We need the piece that seats the gearbox's right axle housing against the chassis. Measure from the housing's axis, and sideways from the middle of the chassis rail.

The housing is a 90 mm tube, free from 29 mm inboard to 55 mm outboard of the rail's middle. The rail is a box tube 40 wide and 60 high, with a 4 mm wall. Its front end faces the housing 57 mm behind the axis, and its underside is 40 mm above the axis. One U-bolt of 10 mm rod straddles the housing, 37 mm outboard, with legs 50 mm above and below the axis. Its nuts pull from behind.

Track tension always pushes the housing rearward. With one track pulling alone under the loaded machine that is 5 kN at axis height. Expect mud and washing. 300 a year.

The housing's back is 45 mm behind its axis and the rail's end 57, so a flat 12 mm plate fills the gap exactly. It needs no bend and no machining: laser-cut S355, welded to the rail's end and painted with the chassis.

The push acts 40 mm below the rail, so the plate bends there: 5 kN × 40 mm = 200 N m. The rail backs only 40 mm of the plate's width, so count on a section 40 × 12: about 208 MPa, which S355 carries with a factor of 1.7.

The U-bolt bends the plate too, over the housing's back, with each nut 50 mm from the axis. Tighten the nuts to 15 N m: that is about 7.5 kN a leg, 375 N m and, on the full 72 × 12, 217 MPa. The usual 45 N m for M10 would give three times as much and bend the plate for good.

The plate ends flush with the rail inboard and runs 52 mm outboard of its middle, far enough to take the U-bolt beside the rail, where a spanner reaches the nuts. The two holes are 11 mm. Over the rail the plate rises to 5 mm above it, which leaves a ledge for the weld and shuts the tube's end. A plain top 12 mm below the rail's would miss the tube's top wall by 8 mm: that wall would get no weld, though the push tips the plate away from the rail just there, and the slot would let mud and water into the rail. From 5 mm outboard of the rail the top does stop 12 mm below the rail's, 88 mm above the axis. The track's upper run begins 92 mm above the axis and only 5 mm outboard of the plate, and a higher corner there could rub it or jam stones against it. The corners are rounded 6 mm.

The model, in build123d:

```python
"""Right saddle.

x runs inboard from the rail's middle, y rearward from the rail's front end, z up from the ground.
The housing's axis lies at y = -57, z = 205.
"""

import math
from build123d import *

CLEAR = {5: 5.5, 6: 6.6, 8: 9, 10: 11, 12: 13.5, 16: 17.5, 20: 22}  # ISO 273 clearance holes
AXLE = (205, 205)
BEAM_TOP = 185
TUBE = 60
RAIL_W = 40
RAIL_X = (-233, 195)
RAIL_Z = BEAM_TOP + TUBE
RAIL_TOP = RAIL_Z + TUBE
U_BOLT_X, U_BOLT_R, SADDLE_T = (-270, 159, 231), 50, 12
FRONT = Plane.XZ


def face_of(edges):
    face = Face(Wire(edges))
    return face if face.normal_at().Z > 0 else -face


def outline(*points):
    """A face through points (u, v), or (u, v, radius) for a rounded corner."""
    corners = []
    for before, point, after in zip(points[-1:] + points[:-1], points, points[1:] + points[:1]):
        here, radius = Vector(*point[:2]), point[2] if len(point) > 2 else 0
        back, on = (Vector(*before[:2]) - here).normalized(), (Vector(*after[:2]) - here).normalized()
        half = math.radians(back.get_angle(on)) / 2
        corners.append((here + back * (radius / math.tan(half)), here + (back + on).normalized() * (radius / math.sin(half) - radius), here + on * (radius / math.tan(half))) if radius else (here,))
    arcs = [Edge.make_three_point_arc(*c) for c in corners if len(c) == 3]
    return face_of(arcs + [Edge.make_line(a[-1], b[0]) for a, b in zip(corners, corners[1:] + corners[:1]) if (a[-1] - b[0]).length > 1e-6])


def discs(centres, d):
    return [Pos(*c) * face_of([Edge.make_circle(d / 2)]) for c in centres]


def pad(plane, faces, low, high, mode=Mode.ADD):
    """Extrudes faces drawn on the plane, between two heights above it."""
    extrude([plane.offset(low) * f for f in (faces if isinstance(faces, list) else [faces])], amount=high - low, dir=plane.z_dir, mode=mode)


def cut(plane, faces, low=-2000, high=2000):
    pad(plane, faces, low, high, Mode.SUBTRACT)


rail_x = RAIL_X[0]
bolts_x = U_BOLT_X[:1]
x0 = U_BOLT_X[0] - 15
x1 = RAIL_X[0] + RAIL_W / 2
ledge = 5  # for the weld, above the rail and outboard of it
outer, step, inner = x0 - rail_x, -RAIL_W / 2 - ledge, x1 - rail_x
low, shoulder, top = AXLE[1] - U_BOLT_R - 18, RAIL_TOP - 12, RAIL_TOP + ledge  # the shoulder stays below the track's upper run

with BuildPart() as plate:
    pad(FRONT, outline((outer, low, 6), (inner, low, 6), (inner, top, 6), (step, top, 6), (step, shoulder, 6), (outer, shoulder, 6)), 0, SADDLE_T)
    cut(FRONT, discs([(x - rail_x, AXLE[1] + s * U_BOLT_R) for x in bolts_x for s in (-1, 1)], CLEAR[10]))

result = plate.part
```
